A gearmotor with a threaded shaft closes the jaws of an underwater gripper. Inside the gripper's dry tube it needs a mount that carries its thrust to two pillars. Positions are from the tube's axis, x across and y up.

- The tube's bore is 42 mm.
- The motor is 22 mm across and lies behind the mount. It has a 10 mm pilot, 1.5 mm long, and M2.5 threads at x ±8.5.
- The pillars stand in front at x ±16. They are 7 mm across, with 5 mm spigots 2.5 mm long. An M3 screw from behind enters each, its 5.5 mm head on a 7 mm washer.
- A second motor, 13 mm across, lies in front at y 14. Its rear end reaches 3 mm into the mount, and its leads run on behind, past the first motor.
- When the jaws grip, the motor pulls forward against the mount with up to 1,100 N.
- 250 a year.

The motor must be in line with its nut, which the pillars guide, so pilot and pillar holes belong in one plate and are reamed together. I mill it from aluminium 6061-T6 flat bar; the tube is dry, so it stays bare.

The disc is 41.4 mm across and clears the tube by 0.3 mm all round. A notch 13.8 mm wide takes the second motor's end, with 0.4 mm of air round it and 1 mm to the first motor's face, and lets its leads out behind. It comes within 2.1 mm of the pilot hole, which makes the middle the weakest section, with 17.8 mm of width left.

The grip presses the motor's face on the plate, so the motor's screws carry none of it. Half the load, 550 N, acts about 5.3 mm from the middle and 10.7 mm from its pillar: 5,900 N mm. At 4 mm thick the section has 47 mm³, so the stress is about 125 MPa, under half the yield.

The 4 mm also takes the 2.5 mm spigots with room to spare, so the M3 screws clamp the plate on the pillars' shoulders. The holes are 5 mm right through, so the screws' heads need their washers.

CAD program (CadQuery, mm):

```python
"""Jaw motor plate. Notched for the wrist motor."""

import cadquery as cq

WRIST_MODULE = 0.5
WHEEL_TEETH = 39
PINION_TEETH = 17
WRIST_MOTOR_Y = WRIST_MODULE * (WHEEL_TEETH + PINION_TEETH) / 2
CUP_R = 20.7
JAW_PLATE_Z = (-110, -114)
WRIST_MOTOR_SIZE = (13, 50)
JAW_MOTOR_PILOT = 10
JAW_MOTOR_SCREWS = [(-8.5, 0), (8.5, 0)]
PILLARS = [(-16, 0), (16, 0)]
PILLAR_SPIGOT = (5, 2.5)
CLEAR = {2: 2.4, 2.5: 2.9, 3: 3.4, 4: 4.5, 5: 5.5, 6: 6.6}

front, back = JAW_PLATE_Z
notch_width = WRIST_MOTOR_SIZE[0] + 0.8
notch_length = 2 * (CUP_R - WRIST_MOTOR_Y) + notch_width

result = (
    cq.Workplane("XY", origin=(0, 0, back))
    .circle(CUP_R)
    .extrude(front - back)
    .faces(">Z")
    .workplane(origin=(0, 0, front))
    .pushPoints([(0, CUP_R)])
    .slot2D(notch_length, notch_width, 90)
    .cutThruAll()
    .pushPoints(PILLARS)
    .hole(PILLAR_SPIGOT[0])
    .pushPoints([(0, 0)])
    .hole(JAW_MOTOR_PILOT)
    .pushPoints(JAW_MOTOR_SCREWS)
    .hole(CLEAR[2.5])
)
```
